- Job: the visible control plate of a bench heater, with the dial for its temperature knob.
- It lies on a flat steel panel 1.2 mm thick. Datum: panel centre at the height of the controls; x to the user's right.
- Switch at x 10: M12 bush with a flat on top, and a nut in front.
- Lamp at x 55: body 32.6 × 9.6 mm, bezel 38 × 12.5 mm. Its spring catches, 34 mm across, must pass the plate and grip behind the panel. They allow 2.7 mm for plate, panel and coats.
- Thermostat at x 122: M10 bush with a flat on top. Its knob has a 29 mm skirt and turns 270°, evenly about the top.
- Room: x ±181.1, from 41 mm below the datum to 45.8 mm above.
- Wiped with water and ethanol. 1,000 a year.

This is a flat plate with three openings and a scale that must survive wiping. A laser cuts and engraves 1.2 mm aluminium 5052 in one set-up, and the face is then printed.

- At 361.2 × 83.5 mm it leaves 0.5 mm at each end of its room.
- The lamp's opening is 34.4 × 10 mm, so the 34 mm catches pass through and spring out behind the steel. The bezel still covers it by 1.2 mm or more on every side.
- The openings for the bushes are 12.5 and 10.5 mm, with flats to match.
- Eleven ticks stand 27° apart over the 270°. They begin at 16.5 mm radius, 2 mm outside the knob's skirt. The two end ticks are 10 mm long and the others 3 mm, so the limits show at a glance. All are cut 0.3 mm deep, so the scale does not depend on print alone.

The model, in build123d:

```python
"""Fascia."""

from build123d import *

T = 1.2
BEND = 2 * T
COVER_L = 381
FOOT_H = 11.5
BASE_L = COVER_L - 2 * BEND
LAP = 7                                 # the steel base's corner laps, on the panel at each end of this plate
CONTROL_Z = 55
FASCIA_L, FASCIA_H, FASCIA_Z = BASE_L - 2 * LAP - 1, 83.5, FOOT_H + 5
SWITCH_Y, LAMP_Y, KNOB_Y = -10, -55, -122
BUSH_HOLE = 12.5
LAMP_HOLE = (33, 10)
LAMP_CATCH = 0.7
SWEEP = 270
TICKS, TICK_R, TICK_L, END_TICK_L, TICK_W, TICK_DEPTH = 11, 16.5, 3, 10, 0.45, 0.3
STAT_HOLE = 10.5


def keyed(d):
    """A round bush or hole with a flat on top."""
    with BuildSketch() as shape:
        Circle(d / 2)
        with Locations((0, d - 0.8)):
            Rectangle(d, d, mode=Mode.SUBTRACT)
    return shape.sketch


def control_holes(catches=0):
    """Seen from the front."""
    with BuildSketch() as holes:
        with Locations((-SWITCH_Y, 0)):
            add(keyed(BUSH_HOLE))
        with Locations((-LAMP_Y, 0)):
            Rectangle(LAMP_HOLE[0] + 2 * catches, LAMP_HOLE[1])
        with Locations((-KNOB_Y, 0)):
            add(keyed(STAT_HOLE))
    return holes.sketch


def ticks():
    """Angle and length of each tick of the dial."""
    return [(90 + SWEEP / 2 - i * SWEEP / (TICKS - 1), TICK_L if 0 < i < TICKS - 1 else END_TICK_L)
            for i in range(TICKS)]


with BuildPart() as fascia:
    with BuildSketch():
        with Locations((0, FASCIA_Z + FASCIA_H / 2 - CONTROL_Z)):
            Rectangle(FASCIA_L, FASCIA_H)
        add(control_holes(catches=LAMP_CATCH), mode=Mode.SUBTRACT)
    extrude(amount=T)
    with BuildSketch(Plane.XY.offset(T)):
        for angle, length in ticks():
            with Locations((-KNOB_Y, 0)), PolarLocations(TICK_R + length / 2, 1, angle):
                Rectangle(length, TICK_W)
    extrude(amount=-TICK_DEPTH, mode=Mode.SUBTRACT)

result = fascia.part
```
